Design the door over a carrier's battery bay, which also carries the charging contacts. Across from the centre line and up from the floor, the fixed panels on each side, of 1.5 mm sheet, begin at ±98.5 mm. Their outer face is upright from 63.5 to 88, slopes in by 45 mm up to 140, is upright to 190, slopes out again up to 241 and ends at 276.5; the door must continue it. The rails behind have M4 threads at ±80, 70 and 270 high. A battery 180 mm wide must pass once the door is off. An insulating block sits on the recessed face, 165 high, with M4 threads at ±67 and live 48 V parts within 9 mm of the points ±32. The dock pushes with about 100 N. Sixty a year.

The door has to vanish between its neighbours, so it takes their section and sheet: 1.5 mm DC01, laser-cut, folded four times and powder-coated. The folds also stiffen the recessed face against the dock's push, so no ribs are needed.

It is 196 mm wide, cut square at both ends, with 0.5 mm to the panel on each side. With it off, the opening is 197 mm, which leaves 8.5 mm on each side of the battery. Keeping the door this narrow means four screws, at ±80 mm top and bottom, and the side panels stay on.

The recessed face has two 4.5 mm holes at ±67 mm for the block's screws, put in from behind, and two 24 mm holes at ±32 mm. These leave 3 mm of air round the live parts, and 2.75 mm if the block shifts by the 0.25 mm of play round its M4 screws, since nothing else centres it. Holes of 20 mm would leave only 0.75 mm then, which is too little for 48 V beside steel sheet where dust and damp settle. The block, 36 mm high, still covers the larger holes. All holes are cut in the flat blank.

CAD program (build123d, mm):

```python
"""Rear panel."""

import math
from functools import cache
from build123d import *

class Flat:
    """A flat of a folded sheet: where its mid-line starts, its direction and its length."""

    def __init__(self, start, way, length):
        self.start, self.way, self.length = start, way, length


class Bend:
    """A bend of a folded sheet: its angle in degrees and its inside radius."""

    def __init__(self, angle, radius):
        self.angle, self.radius = angle, radius


CLEAR = {2.5: 2.9, 3: 3.4, 4: 4.5, 5: 5.5, 6: 6.6, 8: 9, 10: 11}
CORNER_Y = 205
BODY_R = 150
WAIST_R = 105
PANEL_T = 1.5
PANEL_LEVELS = (63.5, 88, 140, 190, 241, 276.5)
PANEL_SCREW_Z = (70, 270)
DOOR_Y = 98
DOOR_SCREW_Y = (-80, 80)
CHAMFER_U = 61.5  # sets the slanted ends of longer panels; this door is cut square before them
CHARGE_BLOCK = (150, 36, 10)
CHARGE_PITCH = 64


def bore(points, diameter, z0, z1, plane=Plane.XY):
    """Flat-ended holes between two levels of a plane, in the part being built."""
    with Locations(*[plane.location * Pos(x, y, (z0 + z1) / 2) for x, y in points]):
        Cylinder(diameter / 2, abs(z1 - z0), mode=Mode.SUBTRACT)


def fold_line(corners, thickness):
    """Flats and bends along the mid-line of a folded sheet, through corners (x, y, inside radius)."""
    points = [Vector(c[0], c[1]) for c in corners]
    ways = [(b - a).normalized() for a, b in zip(points, points[1:])]
    turns = [math.atan2(a.cross(b).Z, a.dot(b)) for a, b in zip(ways, ways[1:])]
    backs = [0, *((c[2] + thickness / 2) * math.tan(abs(t) / 2) for c, t in zip(corners[1:], turns)), 0]
    flats = [Flat(start=a + w * backs[k], way=w, length=(b - a).length - backs[k] - backs[k + 1]) for k, (a, b, w) in enumerate(zip(points, points[1:], ways))]
    bends = [Bend(angle=math.degrees(t), radius=c[2]) for c, t in zip(corners[1:], turns)]
    return flats, bends


def flat_plane(flat):
    """The mid-plane of one flat: x along the fold line, y along the bends."""
    return Plane(flat.start, flat.way, (flat.way.Y, -flat.way.X, 0))


def folded(corners, thickness, edges):
    """A sheet folded about lines parallel to z. edges: its lowest and highest z, or such a pair for each corner."""
    flats, bends = fold_line(corners, thickness)
    edges = edges if isinstance(edges, list) else [edges] * len(corners)
    with BuildPart() as sheet:
        for flat, near, far in zip(flats, edges, edges[1:]):
            with BuildSketch(flat_plane(flat)):
                Polygon((0, near[0]), (flat.length, far[0]), (flat.length, far[1]), (0, near[1]), align=None)
            extrude(amount=thickness / 2, both=True)
        for flat, bend, (low, high) in zip(flats, bends, edges[1:]):
            tip, side = flat.start + flat.way * flat.length, math.copysign(1, bend.angle)
            inward = Vector(-flat.way.Y, flat.way.X) * side
            with BuildSketch(Plane(tip + Vector(0, 0, (low + high) / 2), inward, flat.way)):
                Rectangle(thickness, high - low)
            revolve(axis=Axis(tip + inward * (bend.radius + thickness / 2), (0, 0, side)), revolution_arc=abs(bend.angle))
    return sheet.part


ROOT2 = math.sqrt(2)
PANEL_RADII = (BODY_R, BODY_R, WAIST_R, WAIST_R, BODY_R, BODY_R)


def panel_line():
    """The waisted section of a panel: x points out of the carrier, y is up."""
    return [(r - PANEL_T / 2, z, PANEL_T) for r, z in zip(PANEL_RADII, PANEL_LEVELS)]


def on_panel(along, z):
    """A plane on a panel's outer face, in the panel's coordinates."""
    flat = next(f for f in fold_line(panel_line(), PANEL_T)[0] if f.start.Y + f.way.Y * f.length > z)
    out = Vector(flat.way.Y, -flat.way.X)
    return Plane(flat.start + flat.way * ((z - flat.start.Y) / flat.way.Y) + out * (PANEL_T / 2) + Vector(0, 0, along), (0, 0, 1), out)


def panel(half_length, screws, holes, start=-math.inf, stop=math.inf):
    """Its ends slant to meet the carrier's corners, unless it is cut square at a start or a stop, as this door is at both. holes: (along, z, diameter), z being the height."""
    ends = [half_length + CHAMFER_U * ROOT2 - r for r in PANEL_RADII]
    with BuildPart() as sheet:
        add(folded(panel_line(), PANEL_T, [(max(-e, start), min(e, stop)) for e in ends]))
        for along, z, diameter in [(a, z, CLEAR[4]) for a in screws for z in PANEL_SCREW_Z] + holes:
            bore([(0, 0)], diameter, -PANEL_T - 1, 1, on_panel(along, z))
    return sheet.part


CHARGE_Z = sum(PANEL_LEVELS[2:4]) / 2
CHARGE_SCREWS = [(side * (CHARGE_BLOCK[0] / 2 - 8), 0) for side in (-1, 1)]
CHARGE_STUDS = [(side * CHARGE_PITCH / 2, 0) for side in (-1, 1)]


@cache
def make_rear_panel():
    """The battery's door, with the holes for the charging block. y is up from the floor, z runs across from the centre line, x points out of the carrier."""
    return panel(CORNER_Y, DOOR_SCREW_Y, [(y, CHARGE_Z, CLEAR[4]) for y, _ in CHARGE_SCREWS] + [(y, CHARGE_Z, 24) for y, _ in CHARGE_STUDS], -DOOR_Y, DOOR_Y)  # 24 keeps the sheet 2.75 mm or more from live parts


result = make_rear_panel()
```
